Under each cylinder of a small two-stroke aircraft engine, a fitting must take the exhaust gas from a port that faces down and turn it straight aft into a short pipe. The port is 17 mm across, in a pad 30 mm long and 40 mm wide, with M4 threads 15 mm to each side of its centre; the aluminium pipe is 23 mm across, has a 17 mm bore and a 19.9 mm spigot 9.5 mm long, and is welded in all round. The joint is sealed by a flat gasket and shakes with the engine, and 80 fittings are needed a year.

Since the pipe is aluminium and welded in, the header must be a weldable aluminium too: 6061-T6. Two drilled passages that meet at a right angle make the turn, so a plain block can be milled in three set-ups, with no casting or bent tube.

The block is 44 × 40 × 26 mm. A 17 mm hole goes 22 mm down from the port face and leaves a 4 mm floor. A 16 mm passage runs aft from it, 13 mm below the face, and opens into a 20 mm seat, 10 mm deep, for the spigot. Above and below that seat, 3 mm of wall remains. The pipe's 23 mm body covers half of it, so the weld has a ledge of 1.5 mm there: room for a small fillet only, with a throat of about 1 mm. That is enough for a pipe of about 23 g: if the engine shakes it with 100 times its weight, 23 N act 20 mm behind the weld and stress it to about 1.1 MPa, which is little even for hot 6061 softened by welding.

The two 4.3 mm screw holes run right through the block. Each keeps over 4 mm of metal to the gas passages, and the full height of the block spreads the clamping force on the gasket. The metal's running temperature is still to be measured.

The part in build123d (millimetres):

```python
"""Exhaust header. Its face lies under the cylinder's port at z = 0, and turns the gas aft."""

from build123d import *

HEADER = (44, 40, 26)
HEADER_BOLTS = (-15, 15)
PIPE_BORE = 17
PIPE_SPIGOT_D = 20
PIPE_SPIGOT = 10
X = Vector(1, 0, 0)


def facing(point, way, x_dir=None):
    return Plane(point, x_dir=x_dir, z_dir=way).location


HEADER_PORT, HEADER_SCREWS = 17, [(0, y) for y in HEADER_BOLTS]

length, width, height = HEADER
with BuildPart() as header:
    with BuildSketch():
        RectangleRounded(length, width, 6)
    extrude(amount=-height)
    Hole(HEADER_PORT / 2, height - 4)
    with Locations(*HEADER_SCREWS):
        Hole(4.3 / 2)
    with Locations(facing((length / 2, 0, -height / 2), X)):
        CounterBoreHole(PIPE_BORE / 2 - 0.5, PIPE_SPIGOT_D / 2, PIPE_SPIGOT, length / 2)

result = header.part
```
